- Hand lever that draws back the spring-loaded centre of a grinder's tailstock when there is no oil pressure.
- It screws into a hub on an upright shaft. The hub's seat is a flat 18 mm wide, 19 mm from the shaft's axis, with an M10 thread 15.5 mm deep. The seat points away from the work and 10 degrees upward.
- At its other end it carries a bought grip, 62 mm long, with an M12 thread 24 mm deep.
- The shaft needs up to 50 N m, over a swing of 30 degrees toward the operator.
- The hand should pull with no more than 200 N at the middle of the grip.
- Coolant, grit and wet gloves.
- 200 a year.

Fifty newton metres at 200 N ask for a reach of 250 mm. The bar is 208 mm long between its shoulders. With 19 mm of hub and half the grip that makes 258 mm, or 254 mm level, and the hand pulls 50 / 0.254 = 197 N.

It is a 16 mm bright bar of 42CrMo4, bought quenched and tempered to a yield point of 900 N/mm². It is threaded at both ends on the lathe, and its long surface needs no cutting but two flats for a spanner. At the hub it bends with 197 x 239 / (3.14 x 16³ / 32) = 117 N/mm².

The M10 end could not take that bending alone: its undercut is under 8 mm thick and would yield. The 16 mm shoulder has to stay pressed all round on the hub's flat, which takes a tightening force of at least 197 x 239 / 2.8 = 17 kN. The 2.8 mm is (16² + 10²) / (8 x 16), for a 16 mm shoulder round a 10 mm hole. The undercut lets the shoulder seat fully.

That tightening sets the steel. 17 kN pulls the undercut's 46 mm² with 370 N/mm², and the twist of tightening brings that to about 490, where even cold-drawn C45 yields at about 500. The lever is tightened with 45 N m, which gives 17 kN even at a friction of 0.2. At 0.1 it gives 32 kN and brings the undercut to about 840 N/mm², which the tempered 42CrMo4 still bears.

A plain round bar would give a spanner no hold. The two flats are 13 mm apart and 12 mm long, and end 6 mm short of the grip, where the hand's pull bends the bar little.

The M12 end is 20 mm long with its undercut and stays clear of the grip's floor. The bar is blackened.

The part in FreeCAD (millimetres):

```python
"""Tail lever. z = 0 is the shoulder on the hub's flat, 19 mm from the shaft's axis; z runs toward the grip."""

import FreeCAD as App
import Part
from FreeCAD import Vector

TAIL_LEVER_LENGTH = 208
FLATS, ACROSS_FLATS = (190, 202), 13  # for the spanner that tightens the lever with 45 N m; from and to along z


def stepped(start, *steps, edge=0.5):
    """A shaft from z = start, in steps (diameter, up to z), with both ends chamfered."""
    cylinders, z = [], start
    for d, end in steps:
        cylinders.append(Part.makeCylinder(d / 2, end - z, Vector(0, 0, z)))
        z = end
    shaft = cylinders[0].multiFuse(cylinders[1:]).removeSplitter()
    ends = [e for e in shaft.Edges if min(abs(e.CenterOfMass.z - start), abs(e.CenterOfMass.z - z)) < 1e-4]
    return shaft.makeChamfer(edge, ends)


def relieved(d, pitch):
    """DIN 76: the diameter of the groove in which a thread runs out."""
    return round(d - 1.5 * pitch - 0.1, 1)


lever = stepped(-13, (10, -3), (relieved(10, 1.5), 0), (16, TAIL_LEVER_LENGTH), (relieved(12, 1.75), TAIL_LEVER_LENGTH + 3), (12, TAIL_LEVER_LENGTH + 20))
for y in (-ACROSS_FLATS / 2 - 10, ACROSS_FLATS / 2):
    lever = lever.cut(Part.makeBox(20, 10, FLATS[1] - FLATS[0], Vector(-10, y, FLATS[0])))

result = lever
Part.show(result)
```
